A hand lever raises and lowers a toy plow. Sizes are from its pivot, along the line to the finger end.

- **Pivot:** a 3.5 mm rivet shoulder in a beam 0.3 mm away.
- **Drive:** a 2.5 mm rivet at 11 mm works an arm behind the lever. It can't stand proud on the beam's side.
- **Stop:** a stud with a 2.5 mm shank, at 37.5 mm and 2.5 mm below the line.
- **Latch:** a 1.1 mm spring wire crosses the beam's toothed edge at 47.6 mm. The lever must guide it sideways and stop it after 0.95 mm outward. Its loop passes through the lever between 57 and 68 mm; its tail is fixed round a web near 71 mm.

The lever swings 30°. Clicking to the next notch takes 9 N at the wire, and a child's finger should need well under 10 N. Keep within 115 mm. It is used in damp sand; 50,000 a year.

The finger force sets the length: at 102 mm, 9 N at the wire becomes 9 x 47.6 / 102 = 4.2 N.

The lever is 1.5 mm S355 strip, 7.2 mm wide, and 10.4 mm wide round the rivets. A 3.7 mm hole turns on the pivot's shoulder. The drive rivet's hole is countersunk to 3.8 mm on the beam's side, so its tail spreads flush. A lobe leaves 1.65 mm of metal round the stud's hole.

Three openings serve the latch. A slot 1.5 mm wide guides the wire, and its outer end stops it after 0.95 mm. A slot of 15.6 x 2 mm passes the loop. A 1.5 mm hole takes the tail, beyond a web of 1.75 mm, wider than the sheet is thick.

The end is bent up into an 11 mm finger tab with round corners. The die pierces, countersinks, bends and cuts off. Bare S355 would rust in damp sand, so the lever is enamelled with the frame once it is riveted on, before the latch goes in. Pushed sideways, so slim a lever yields at about 12 N.

The part in FreeCAD (millimetres):

```python
"""Land lever."""

import math

import FreeCAD as App
import Part
from FreeCAD import Vector

T = 1.5  # sheet of frame, levers and arms
HARD_R = 2.3  # inside the bends of half-hard strip
PIVOT_SHANK = 2.5
SHOULDER = 3.5
PIVOT_HOLE = PIVOT_SHANK + 0.1
SHOULDER_HOLE = SHOULDER + 0.2
SINK_D = 3.8  # countersink of a flush tail
LEVER_W, TAB = 7.2, 11
LEVER_ROOT_W = 10.4  # round the rivets
LAND_LENGTH = 102
LAND_ROOT = 47
LAND_PIN = (11, 0)  # drives the slotted arm
LAND_STOP = (37.5, -2.5)
LAND_STOP_SHANK = 2.5
LATCH_WIRE = 1.1
PAWL_TRAVEL = 0.95
LOOP_START = 9.5
LOOP_END = 20.5
ANCHOR = 25.5

LAND_PAWL = LAND_ROOT + LATCH_WIRE / 2

length = LAND_LENGTH
pawl = LAND_PAWL
stop = LAND_STOP
shank = LAND_STOP_SHANK
pivot_hole = SHOULDER_HOLE
pin = LAND_PIN


def upright_edges(shape, x_min, x_max, y_min, y_max):
    """Edges through the sheet within a range of x and y."""
    edges = []
    for edge in shape.Edges:
        centre = edge.CenterOfMass
        if (
            edge.BoundBox.ZLength > T / 2
            and x_min < centre.x < x_max
            and y_min < centre.y < y_max
        ):
            edges.append(edge)
    return edges


def slot(x, overall, width):
    """Slot along X through the sheet, centred on (x, 0)."""
    r = width / 2
    a = overall / 2 - r
    wire = Part.Wire([
        Part.LineSegment(Vector(x - a, -r, 0), Vector(x + a, -r, 0)).toShape(),
        Part.Arc(Vector(x + a, -r, 0), Vector(x + a + r, 0, 0), Vector(x + a, r, 0)).toShape(),
        Part.LineSegment(Vector(x + a, r, 0), Vector(x - a, r, 0)).toShape(),
        Part.Arc(Vector(x - a, r, 0), Vector(x - a - r, 0, 0), Vector(x - a, -r, 0)).toShape(),
    ])
    return Part.Face(wire).extrude(Vector(0, 0, T))


flat, root, lobe = length - T - HARD_R, LEVER_ROOT_W / 2, shank / 2 + 1.7
half = [(-root, root), (pin[0] + 3, root), (pin[0] + 10, LEVER_W / 2), (flat, LEVER_W / 2)]

# blank, with a lobe round the stop
outline = [Vector(x, y, 0) for x, y in half + [(x, -y) for x, y in reversed(half)]]
lever = Part.Face(Part.makePolygon(outline + outline[:1])).extrude(Vector(0, 0, T))
lever = lever.makeFillet(5, upright_edges(lever, -root - 1, -root + 1, -root - 1, root + 1))
lever = lever.makeFillet(
    10, upright_edges(lever, pin[0] + 2, pin[0] + 11, -root - 1, root + 1)
)
lever = lever.fuse(Part.makeCylinder(lobe, T, Vector(stop[0], stop[1], 0))).removeSplitter()
lever = lever.makeFillet(
    1.5,
    upright_edges(
        lever,
        stop[0] - lobe - 1,
        stop[0] + lobe + 1,
        -LEVER_W / 2 - 0.1,
        -LEVER_W / 2 + 0.1,
    ),
)

# slots and holes
openings = [
    slot(pawl + LATCH_WIRE / 2 + PAWL_TRAVEL - 4 / 2, 4, T),
    slot(pawl + (LOOP_START + LOOP_END) / 2, LOOP_END - LOOP_START + 4.6, 2),
    Part.makeCylinder(T / 2, T, Vector(pawl + ANCHOR - (T - LATCH_WIRE) / 2, 0, 0)),
    Part.makeCylinder(pivot_hole / 2, T),
    Part.makeCylinder((shank + 0.1) / 2, T, Vector(stop[0], stop[1], 0)),
]
for opening in openings:
    lever = lever.cut(opening)

# bent tab
inner, outer = length - T / 2, length + T / 2
bend = inner - HARD_R
side = -LEVER_W / 2
bend_z = T + HARD_R
diagonal = math.sqrt(0.5)


def tab_point(x, z):
    return Vector(x, side, z)


def bend_middle(r):
    return tab_point(bend + r * diagonal, bend_z - r * diagonal)


profile = Part.Wire([
    Part.LineSegment(tab_point(flat, 0), tab_point(bend, 0)).toShape(),
    Part.Arc(tab_point(bend, 0), bend_middle(T + HARD_R), tab_point(outer, bend_z)).toShape(),
    Part.LineSegment(tab_point(outer, bend_z), tab_point(outer, TAB)).toShape(),
    Part.LineSegment(tab_point(outer, TAB), tab_point(inner, TAB)).toShape(),
    Part.LineSegment(tab_point(inner, TAB), tab_point(inner, bend_z)).toShape(),
    Part.Arc(tab_point(inner, bend_z), bend_middle(HARD_R), tab_point(bend, T)).toShape(),
    Part.LineSegment(tab_point(bend, T), tab_point(flat, T)).toShape(),
    Part.LineSegment(tab_point(flat, T), tab_point(flat, 0)).toShape(),
])
tab = Part.Face(profile).extrude(Vector(0, LEVER_W, 0))
tab_corners = [
    edge
    for edge in tab.Edges
    if edge.CenterOfMass.z > TAB - 0.01 and edge.BoundBox.XLength > T / 2
]
tab = tab.makeFillet(2.5, tab_corners)

sink = (SINK_D - PIVOT_HOLE) / 2  # depth of the 90 degree countersink
result = (
    lever.fuse(tab)
    .removeSplitter()
    .cut(Part.makeCylinder(PIVOT_HOLE / 2, T, Vector(pin[0], pin[1], 0)))
    .cut(Part.makeCone(PIVOT_HOLE / 2, SINK_D / 2, sink, Vector(pin[0], pin[1], T - sink)))
    .removeSplitter()
)
Part.show(result)
```
